When a rescue drone winches its delivery box back in, guides on the bay's two side webs must centre it sideways and keep it off the door links. From the web's inner face, and up from the closed door's inner face: the stowed box fills 7 to 99 mm of height with its wall 32 mm from the web, a zip rim at 47 to 59 mm of height stands out to 30.8 mm from the web, and the links swing out to 29.5 mm level with the box's top, and 0.064 mm less for each millimetre below it. The web is 4 mm thick and has a slot for each guide, 24.2 mm high and 4.2 mm wide, centred at 61 mm of height. The box may press on a guide with about 30 N as it is drawn in, and sixteen guides are needed a year.

The guide is a flat fin that stands out from the web, laser cut from 4 mm plywood and varnished.

Its straight face lies 29 mm from the web. That is just proud of the links, which reach 28.5 mm at the face's top, and leaves 1.8 mm to the zip rim and 3 mm to the box's wall. The face runs from 43 to 83 mm of height, so the rim rests beside it when the box is home.

Below, a ramp falls back to 3 mm from the web at a height of 6 mm, just above the door. It is 26 mm deep over 37 mm of height, 35° from upright, so a box that arrives off centre is led in.

A tab 24 mm high enters the web by 3.8 mm and sets the position while the glue dries. Even if the whole 30 N pushed upward at the fin's edge, 29 mm out, the 870 N mm would bend the tab's 24 x 4 mm root at only 2.3 MPa, and plywood bears over 20 MPa.

CAD program (OpenSCAD, mm):

```openscad
// Side guide. Its ramp leads the box past the door's links; sketched from the web's inner face inward, and up, with the closed door's inner face at y = -279.

$fn = 96;

PLY = 4;
TAB = 24;
PLAY = 0.2;
WEB_X = 137;
BOX_PLAY = [3, 5];
GUIDE_ZS = [-196, -236, -273];
SIDE_GUIDE_TAB_Z = -218;
BOX = [210, 260, 92];

top = GUIDE_ZS[0];
knee = GUIDE_ZS[1];
foot = GUIDE_ZS[2];
deep = WEB_X - BOX[0] / 2 - BOX_PLAY[0];

module guide() {
    linear_extrude(height = PLY)
        union() {
            polygon([[0, foot], [3, foot], [deep, knee], [deep, top], [0, top]]);
            translate([0, SIDE_GUIDE_TAB_Z])
                square([2 * (PLY - PLAY), TAB], center = true);
        }
}

guide();
```
